- Carrying strap on the end of a 0.8 kg camera, held by the fingers of one hand.
- It joins two wire loops that hinge on the camera's end, with pivots 73 mm apart. Each loop is 1.6 mm wire, 14.4 mm wide inside, and its outer bar is 14.3 mm from its pivot.
- When the camera is put down, the loops fall inwards, towards each other, and the strap must settle with them.
- When it is lifted, at least 10 mm of finger room is wanted underneath.
- Pull along the strap: 50 N, when the camera is jerked.
- Sweat, rain and rubbing on clothes.
- 10,000 a year.

Leather is kind to the fingers and bends round a wire without a fitting. The strap is one piece, 13 mm wide to run freely in the 14.4 mm loops, 1.2 mm thick and 123 mm long, cut on a steel-rule die with rounded corners. At 50 N it carries 50 / (13 x 1.2) = 3.2 MPa, which is modest for strap leather.

Each end turns round a loop's bar and lies back about 22 mm under the strap, to be stitched there. The first 10 mm of this return stays fully open, so the bar can slide inwards as the loops fall. The next 9 mm slopes up to the strap and stays unsewn too, as the bar slides about 11 mm and a seam there would stop it. Only the last 3 mm lies flat against the strap and takes the stitches.

About 68 mm is left between the two folds. Pulled tight, that lets the loops stand nearly upright, leaning in by only 2.5 mm each, which lifts the strap about 14 mm above their pivots.

The model, in CadQuery:

```python
"""Strap."""

from math import cos, radians, sin
import cadquery as cq


def face_line(z, t, runs, tail):
    """One face of the folded strap, z above its underside: (start, middle, end) of each bend, and the tip."""
    y, h, heading = 0, z, 0
    bends = []
    for flat, angle, radius in runs:
        y += flat * cos(radians(heading))
        h += flat * sin(radians(heading))
        start = (y, h)
        # signed radius of this face: positive bends up, negative bends down
        r = radius + t - z if angle > 0 else -(radius + z)
        cy, ch = y - r * sin(radians(heading)), h + r * cos(radians(heading))
        middle, end = [
            (cy + r * sin(radians(a)), ch - r * cos(radians(a)))
            for a in (heading + angle / 2, heading + angle)
        ]
        bends.append((start, middle, end))
        y, h = end
        heading += angle
    return bends, (y + tail * cos(radians(heading)), h + tail * sin(radians(heading)))


def flat_strap():  # each end goes round a loop and is stitched back on itself
    t, width = 1.2, 13
    runs = [(1, -9, 200), (1.5, -180, t), (10.5, -12, 4), (6.4, 17, 4)]  # flat, angle, radius
    under, under_tip = face_line(0, t, runs, 3)
    upper, upper_tip = face_line(t, t, runs, 3)

    profile = cq.Workplane("YZ").moveTo(0, 0)
    for start, middle, end in under:
        profile = profile.lineTo(*start).threePointArc(middle, end)
    profile = profile.lineTo(*under_tip).lineTo(*upper_tip)
    for start, middle, end in reversed(upper):
        profile = profile.lineTo(*end).threePointArc(middle, start)
    profile = profile.lineTo(0, t).close()

    # round the two corners of the free end
    half = (
        profile.extrude(width / 2, both=True)
        .edges()
        .filter(lambda e: abs(e.Length() - t) < 1e-4 and e.Center().y > 1)
        .fillet(1.5)
    )
    return half.mirror("XZ", union=True)


result = flat_strap()
```
